We need a 7-inch propeller that turns clockwise seen from above. Two go on each quadcopter, so 6,000 a year, plus spares.

It drops over a 5 mm shaft standing 15 mm above a flat seat 13 mm across. An M5 flange nut, 11.8 mm across and 7.1 mm high, clamps it, and the nut's insert must be fully on the thread. Friction at the seat drives it.

It must give 25 N at about 23,000 rpm and survive 31,500 rpm, which the motor (1250 rpm per volt) reaches unloaded on a full pack of 25.2 V. The sweep may not exceed 180 mm, because the next propeller is close. Pilots hit branches, so it should bend before it shatters. Our moulder wants at least 1 mm of wall in the body of a blade.

Toughness and a twisted shape in thousands lead to moulded polycarbonate. Three blades sweep 177.8 mm with a pitch of about 89 mm.

The hub is 7 mm high, so the nut ends 14.1 mm up the 15 mm shaft. The bore is 5.1 mm. Three curved pockets, 5 mm deep, thin the hub. They reach behind the sides of each root, which is about 10 mm wide, and leave a solid rib of about 4 mm behind its middle.

The root carries the blade's pull. It is 5.5 mm thick at the hub's face, flares into the hub and lies in line with that pull. With 4.3 mm there I estimate 66 MPa unloaded on a full pack, 4 above the yield of 62. The added thickness runs in step out to 18 mm radius and fades out by 40 mm. If the stress falls only in step with the thickness, it comes to 66 x 4.3 / 5.5, about 52 MPa, and to about 28 at 23,000 rpm. A spin test at 31,500 rpm must confirm it. Within the hub the root stays below the top face, so the nut sits flat. Polycarbonate this thick can hide a void, so the moulder feeds it at the hub and holds the pressure until the root has set.

Outward, the blade thins but keeps about 1.1 mm in its body, measured square to its surface, so that the melt reaches the tip. The nose is round, and the trailing edge tapers to 0.4 mm over most of the span. The chord is widest, 18.6 mm, at 40 mm radius.

The part in CadQuery (millimetres):

```python
"""Propeller CW."""

import math
import cadquery as cq

DRAFT = 1
LEAN = math.tan(math.radians(DRAFT))
HUB_D, HUB_H, PROP_BORE, BLADES, BLADE_CAMBER = 13.4, 7, 5.1, 3, 0.035
HUB_POCKET_R, HUB_POCKET_W, HUB_POCKET_DEEP, HUB_POCKET_ARC = 4.7, 1.5, 5, 50
# radius, leading edge (y, z), trailing edge (y, z), thickness, thickness of the edges; the root is thick for the pull at 31,500 rpm, and low enough to stay under the hub's top face
BLADE = [(3.8, 5.1, 3.9, -5.1, 2, 5.6, 2.2), (6.5, 5.2, 4.4, -5.2, 1.7, 5.5, 2), (10, 5.3, 5.4, -5.5, 1, 4.9, 1.3), (18, 6.6, 6.7, -7.2, 0, 3.7, 0.6), (28, 7.8, 7, -8.8, -0.4, 2.3, 0.4),
         (40, 8.3, 6.1, -9.2, -0.1, 1.6, 0.4), (52, 8, 5.1, -8.9, 0.4, 1.4, 0.4), (64, 7.1, 4.3, -8.2, 0.9, 1.3, 0.4), (75, 5.4, 3.7, -7.4, 1.3, 1.2, 0.4), (82, 3.6, 3.3, -6.8, 1.5, 1.2, 0.4),
         (86, 1.7, 3, -6.5, 1.6, 1.2, 0.4), (88.7, -1.6, 2.4, -6.2, 1.7, 1.2, 0.4)]
BLADE_WALL, BLADE_TAIL, BLADE_NOSE = 1.2, 1.8, 0.7  # between its tapered tail and its round nose the blade keeps the least wall that the melt fills, out to the tip


def camber_line(station):
    """Points (y, z, half thickness) across a blade, from the thin trailing edge to the round nose; it is thickest a third behind the nose."""
    _, lead_y, lead_z, trail_y, trail_z, thick, edge = station
    chord = lead_y - trail_y
    tail, nose, wall = BLADE_TAIL / chord, 1 - BLADE_NOSE / chord, max(BLADE_WALL, (edge + thick) / 2)
    body = [(tail + (nose - tail) * k, wall + (thick - wall) * 2.6 * k * math.sqrt(1 - k)) for k in (0, 0.15, 0.4, 0.65, 0.88, 1)]
    return [(trail_y + chord * f, trail_z + (lead_z - trail_z) * f + 4 * BLADE_CAMBER * chord * f * (1 - f), t / 2) for f, t in [(0, edge), *body, (1, edge)]]


def aerofoil(station):
    upper, lower = ([(y, z + side * half) for y, z, half in camber_line(station)] for side in (1, -1))
    return (
        cq.Workplane("YZ", origin=(station[0], 0, 0))
        .spline(lower)
        .lineTo(*upper[-1])
        .spline(upper[::-1])
        .close()
        .val()
    )


def hub_pocket():
    """A curved slot with drafted walls about +X, sunk from the hub's top face."""
    floor = HUB_H - HUB_POCKET_DEEP
    wide = HUB_POCKET_W / 2
    narrow = wide - HUB_POCKET_DEEP * LEAN
    middle = (
        cq.Workplane("XZ")
        .polyline([(HUB_POCKET_R - narrow, floor), (HUB_POCKET_R + narrow, floor), (HUB_POCKET_R + wide, HUB_H), (HUB_POCKET_R - wide, HUB_H)])
        .close()
        .revolve(HUB_POCKET_ARC, (0, 0, 0), (0, 1, 0))
        .rotate((0, 0, 0), (0, 0, 1), -HUB_POCKET_ARC / 2)
    )
    end = (
        cq.Workplane("XZ")
        .polyline([(0, floor), (narrow, floor), (wide, HUB_H), (0, HUB_H)])
        .close()
        .revolve(180, (0, 0, 0), (0, 1, 0))
        .translate((HUB_POCKET_R, 0, 0))
        .rotate((0, 0, 0), (0, 0, 1), HUB_POCKET_ARC / 2)
    )
    return middle.union(end).union(end.mirror("XZ"))


def make_propeller_ccw():
    blade = cq.Workplane(obj=cq.Solid.makeLoft([aerofoil(station) for station in BLADE]))
    r, lean = HUB_D / 2, HUB_H / 2 * LEAN
    part = (
        cq.Workplane("XZ")
        .polyline([(PROP_BORE / 2, 0), (r - lean, 0), (r, HUB_H / 2), (r - lean, HUB_H), (PROP_BORE / 2, HUB_H)])
        .close()
        .revolve(360, (0, 0, 0), (0, 1, 0))
        .rotate((0, 0, 0), (0, 0, 1), 60)
    )
    for i in range(BLADES):
        part = part.union(blade.rotate((0, 0, 0), (0, 0, 1), i * 360 / BLADES))
    pocket = hub_pocket()
    for i in range(BLADES):  # between the blades, so that each root stands on a rib
        part = part.cut(pocket.rotate((0, 0, 0), (0, 0, 1), (i + 0.5) * 360 / BLADES))
    return part


result = make_propeller_ccw().mirror("XZ")
```
